This is a robot vacuum's floating outer wall, which passes knocks to two switches. Heights are from the floor, positions from the body's centre, in mm.

- Chassis lugs: tops at 23.5, out to radius 158, at ±20° and ±135° from the front.
- Side slots: from radius 153.5 outward, 1.5 ahead to 4.5 behind centre. Tail slot: 5.3 wide, from 151.8 back. These slots are cut in three more chassis lugs, tops also at 23.5, which reach out to 159.5 at the sides and 160.5 at the tail.
- Springs: 1.3 N each, 24 either side, front ends 150.5 ahead, height 27.6.
- Switches: 56 either side, 132.5 ahead, height 27.6, facing 45° outward; plungers reach 4.6.
- Below, at 20.2: parts held by 2.2 mm screws on radius 158, at ±4.6, 26.4, 55.2, 80.2, 104.8 and 172°.
- Above, at 87.5: a cemented rim, spigot radius 162.4.
- Window: 193.7 × 52.7, between heights 30 and 83.

Travel is 3 back and about 3 sideways at the nose. Fan air leaves at the tail. The robot weighs 3 kg and drives at 0.3 m/s. Diameter at most 345; 60,000 a year.

One closed ring carries a knock from the front or side to the switches without a seam. It is moulded in ABS, which also cements well to the rim. The 2.5 mm wall grows from 328.4 mm across at the foot to 330 mm at the top, and that taper is its draft.

The guides are 3 mm wide in 6 mm slots, which gives the 3 mm of travel. A 5 mm pin at the tail runs in the 5.3 mm slot and is the pivot for side knocks; it is cored to keep the section thin. Pads sit 0.05 mm above the chassis lugs.

Fingers seat the springs. Slanted ones stand 0.4 mm off the switch plungers, at the same 45°, so they press square.

Twelve lugs have 1.75 mm pilots for the screws. Two slides in the mould form the 194 × 53 mm window opening and five exhaust slots of 76 × 2.6 mm, about 9.8 cm² in all.

The model, in build123d:

```python
"""Bumper ring."""

from functools import cache
from math import radians, tan
from build123d import *

SIDES = (1, -1)  # left, right
WALL, SHELL = 2, 2.5  # small mouldings, large shells
DRAFT = 1
RIB_DRAFT = 0.6
LARGE, SMALL = 2.9, 2.2  # thread-forming screws
PILOT = {LARGE: 2.3, SMALL: 1.75}
BODY_R = 165
LEDGE_Z = 21
DECK_Z = LEDGE_Z + SHELL
RING_Z = (20.2, 87.5)
RING_FOOT_R = 164.2
RING_LUG_Z = 24
GUIDE_X = 156
SWING_Y, SWING_PIN_D = 155.5, 5  # the ring swings about a pin at its tail, which slides in a fork
SCREW_R = 158
STRIP_ANGLES = [s * a for s in SIDES for a in (4.6, 26.4, 55.2, 80.2, 104.8)]
TAIL_ANGLES = (172, -172)
REST_ANGLES = (135, -135)
WINDOW_HALF, WINDOW_Z, WINDOW_CORNER = 97, (30, 83), 24
VENT_LENGTH, VENT_HEIGHTS = 76, range(52, 77, 5)
BUMP_SWITCH_X, BUMP_SWITCH_Y, BUMP_ANGLE, BUMP_Z, BUMP_GAP = 56, -132.5, 45, 27.6, 0.4
BUMP_SPRING_X = 24
FINGER_Y = -150.5
SWITCH_REACH = 4.6


def oblong(x, y, z, r, shrink=0.0):
    """A rectangle's outline at height z, with corners of radius r, set in by shrink."""
    (x0, x1), (y0, y1) = sorted(x), sorted(y)
    wire = Wire.make_rect(x1 - x0 - 2 * shrink, y1 - y0 - 2 * shrink, Plane(((x0 + x1) / 2, (y0 + y1) / 2, z)))
    return Face(wire).fillet_2d(max(r - shrink, 0.2), wire.vertices()).outer_wire() if r else wire


class Block(BasePartObject):
    """A block that spans x and y at z[0] and narrows by its draft toward z[1]."""

    def __init__(self, x, y, z, r=0, draft=DRAFT, mode=Mode.ADD):
        shrink = abs(z[1] - z[0]) * tan(radians(draft))
        super().__init__(Solid.make_loft([oblong(x, y, z[0], r), oblong(x, y, z[1], r, shrink)], ruled=True), mode=mode)


class Post(BasePartObject):
    """A round post or cored hole of diameter d at z[0] that narrows by its draft toward z[1]."""

    def __init__(self, d, z, draft=0.0, mode=Mode.ADD):
        height, foot = abs(z[1] - z[0]), Plane((0, 0, z[0]), (1, 0, 0), (0, 0, z[1] - z[0]))
        post = Solid.make_cone(d / 2, d / 2 - height * tan(radians(draft)), height, foot) if draft else Solid.make_cylinder(d / 2, height, foot)
        super().__init__(post, mode=mode)


def both(half):
    return -half, half


def about(middle, half):
    return middle - half, middle + half


def sided(side, span):
    return tuple(side * v for v in span)


def polar(r, angle, z=0):
    """A place at radius r and an angle from the front; its y axis points at the centre."""
    return Rot(0, 0, angle) * Pos(0, -r, z)


def outline(points, plane=Plane.XY):
    """A flat face through the points; a third number rounds that corner."""
    face = Face(Wire.make_polygon([p[:2] for p in points]))
    for p in (p for p in points if len(p) > 2):
        face = face.fillet_2d(p[2], [face.vertices().sort_by_distance((*p[:2], 0))[0]])
    return plane * (face if face.normal_at().Z > 0 else -face)


def slab(face, z, draft=0.0):
    """A face of the xy plane as a solid from z[0] to z[1]."""
    face = Pos(0, 0, z[0]) * face
    if z[1] < z[0]:
        face = -face
    return Solid.extrude_taper(face, (0, 0, z[1] - z[0]), draft) if draft else Solid.extrude(face, (0, 0, z[1] - z[0]))


BUMP_SWITCHES = [Pos(s * BUMP_SWITCH_X, BUMP_SWITCH_Y) * Rot(0, 0, s * BUMP_ANGLE) for s in SIDES]
RING_SCREWS = [polar(SCREW_R, a) for a in (*STRIP_ANGLES, *TAIL_ANGLES)]


@cache
def ring_skin(inset):
    """All that lies inside the bumper's outer face, set in by inset."""
    return Solid.make_cone(RING_FOOT_R - inset, BODY_R - inset, RING_Z[1] - RING_Z[0], Plane.XY.offset(RING_Z[0]))


def window_prism(grow):
    face = Face(oblong(both(WINDOW_HALF), WINDOW_Z, 0, WINDOW_CORNER, -grow))
    return Plane.XZ * slab(face, (100, 180))


rest_z = (DECK_Z + 0.05, DECK_Z + WALL)
with BuildPart() as ring:
    add(ring_skin(0))
    add(ring_skin(SHELL), mode=Mode.SUBTRACT)
    with Locations(*RING_SCREWS):
        Block(both(2.3), (-5.2, 2.3), (RING_LUG_Z, RING_Z[0]), r=2.2)
        Block(both(2.3), (-5.2, 2.3), (RING_LUG_Z, 27), r=2.2)
        Post(PILOT[SMALL], (RING_Z[0], 27), mode=Mode.SUBTRACT)
    with Locations(*[polar(0, a) for a in (*REST_ANGLES, 90, -90, 180)]):  # pads that ride on the chassis
        Block(both(6), (-RING_FOOT_R + 1, -152.5), rest_z, r=1, draft=0)
    with Locations((0, SWING_Y)):
        Post(SWING_PIN_D, (rest_z[0], RING_Z[0]), RIB_DRAFT)
        Post(SWING_PIN_D - 2.6, (rest_z[1], RING_Z[0] + 1.4), DRAFT, mode=Mode.SUBTRACT)
    for s, switch in zip(SIDES, BUMP_SWITCHES):  # guides, fingers for the springs, and slanted ones for the switches
        Block(sided(s, (GUIDE_X, RING_FOOT_R - 1)), both(1.5), (rest_z[0], RING_Z[0]), draft=0)
        Block(about(s * BUMP_SPRING_X, 3.9), (-BODY_R, FINGER_Y + 2.5), rest_z, draft=0)
        Block(about(s * BUMP_SPRING_X, 3.9), (FINGER_Y - 1.6, FINGER_Y), (rest_z[1], BUMP_Z + 2.8), draft=RIB_DRAFT)
        for t in SIDES:
            Block(about(s * BUMP_SPRING_X + t * 3.3, 0.6), (FINGER_Y - 1, FINGER_Y + 2.5), (rest_z[1], BUMP_Z + 2.8), draft=RIB_DRAFT)
        Block(about(s * BUMP_SPRING_X, 2.7), (FINGER_Y, FINGER_Y + 3), (BUMP_Z - 2.55, BUMP_Z), draft=0, mode=Mode.SUBTRACT)
        face = -SWITCH_REACH - BUMP_GAP
        corners = [tuple((switch * Pos(s * x, y)).position)[:2] for x, y in ((-5, face), (5, face), (5, face - 1.6))]
        add(slab(outline([*corners, (corners[2][0], -160), (corners[0][0], -160)]), rest_z))
        with Locations(switch):
            Block(both(5), (face - 1.6, face), (rest_z[1], BUMP_Z + 2), draft=RIB_DRAFT)
    add(ring_skin(0), mode=Mode.INTERSECT)
    add(window_prism(0), mode=Mode.SUBTRACT)
    with BuildSketch(Plane.XZ.offset(-150)):  # exhaust slots
        with Locations(*[(0, z) for z in VENT_HEIGHTS]):
            SlotOverall(VENT_LENGTH, 2.6)
    extrude(amount=-20, mode=Mode.SUBTRACT)

result = ring.part
```
